Sewage enters a hanging sampler through this piece, which turns the flow from a hose below into the box's side wall. Its datum is the seat of a bush on that wall. The bush offers a socket 6.1 mm in diameter, open 4 mm outside the seat and ending 8 mm inside it, followed by a 4 mm bore. The hose has a 4 mm bore too and hangs from an ISO 8434-1 compression union, which grips a plain 6 mm tube end pointing straight down. Rag can pull the hose down with 100 N. Nothing may stand more than 45 mm from the wall. 200 a year, in sewage and sewer gas.

A 6 x 1 mm tube fits the union and the socket and keeps the 4 mm bore, so there is no step to catch rag. Stainless 316 stands the sewage and can be brazed into the bush.

One bend of 12 mm radius, twice the tube's diameter, turns it down with its axis 20 mm from the seat. That leaves 4 mm of straight tube outside the socket and 23 mm on the lower leg for the union.

The pull acts 16 mm from the socket's mouth: 100 x 16 = 1600 N mm, over a section modulus of 17 mm³, is 94 MPa. Annealed 316 yields at about 200. A longer reach from the wall would raise this in proportion, so the bend starts close to the bush.

CAD program (FreeCAD, mm):

```python
"""Inlet elbow. Its plain leg is a 6 mm tube end to ISO 8434-1: the ferrule of a compression union grips it and carries the site's hose and strainer.
z = 0 is the bush's seat; +z points out of the wall, and +x down."""

import FreeCAD as App
import Part
from FreeCAD import Vector

ELBOW_D, ELBOW_WALL, ELBOW_IN, ELBOW_OUT, ELBOW_LEG, ELBOW_R = 6, 1, 8, 20, 35, 12

X, Y, Z = Vector(1, 0, 0), Vector(0, 1, 0), Vector(0, 0, 1)
bend_z = ELBOW_OUT - ELBOW_R
bend_centre = Vector(ELBOW_R, 0, bend_z)

# Tube section at the start of the bend
outer = Part.Wire(Part.makeCircle(ELBOW_D / 2, Vector(0, 0, bend_z), Z))
inner = Part.Wire(Part.makeCircle(ELBOW_D / 2 - ELBOW_WALL, Vector(0, 0, bend_z), Z))
ring = Part.makeFace([outer, inner], "Part::FaceMakerBullseye")

inlet = ring.extrude(Z * -(ELBOW_IN + bend_z))
bend = ring.revolve(bend_centre, Y, 90)
leg = ring.rotated(bend_centre, Y, 90).extrude(X * (ELBOW_LEG - ELBOW_R))
elbow = inlet.multiFuse([bend, leg]).removeSplitter()

result = elbow
Part.show(result)
```
